Where each arm of a spraying drone leaves the hub, a collar must keep spray and dust out. The arm is a 40 mm tube, and it passes through a 46 mm round opening in a plastic shell 1.9 mm thick. The shell is split along the arm's axis. Its outer face lies at the datum on that axis and leans inward by 4 degrees above and below it, so the opening's top and bottom edges sit 1.6 mm further in. The collar is fitted on the tube before the shell closes round it, and a clip sliding on the tube may be pushed against its outer side by hand. It meets crop chemicals, sun and rinsing water at up to 40 °C. With six arms on each of 200 machines, 1,200 are needed a year.

The seal has to grip a tube and fill a split hole without any fastener, so I make it a stretched rubber ring. EPDM stands sun and water-based sprays, and 1,200 a year justify a simple press mould.

The bore is 39 mm, so a 40 mm tube stretches it by 2.6% and it stays where it is put. Rubber keeps its volume, so the 46 mm neck grows to √(46² − 39² + 40²) = 46.9 mm and presses on the opening by about 0.4 mm all round.

The leaning wall takes up 1.6 + 1.9 = 3.5 mm along the axis. A neck 6 mm long covers that.

Outside, a 50 mm flange overlaps the hole by 2 mm a side and stops the ring from being pushed in. It is 4 mm thick near the tube and slopes off to 1.5 mm at its rim. The neck's inner end is chamfered to lead into the shell.

The part in CadQuery (millimetres):

```python
"""Arm grommet."""

import cadquery as cq

INNER_D = 40
ARM_WAY_D = 46
GROMMET_FLANGE_D, GROMMET_FLANGE_T, GROMMET_NECK = 50, 4, 6
SNUG_D = INNER_D - 1  # bore of the grommet, which is stretched onto the arm's tube

bore, neck, flange = SNUG_D / 2, ARM_WAY_D / 2, GROMMET_FLANGE_D / 2

# The half section, from (radius, z)
result = (
    cq.Workplane("XZ")
    .polyline([(bore, -GROMMET_NECK), (neck - 0.5, -GROMMET_NECK), (neck, 1 - GROMMET_NECK), (neck, 0), (flange, 0),
               (flange, 1.5), (neck - 0.5, GROMMET_FLANGE_T), (bore, GROMMET_FLANGE_T)])
    .close()
    .revolve(360, (0, 0, 0), (0, 1, 0))
)
```
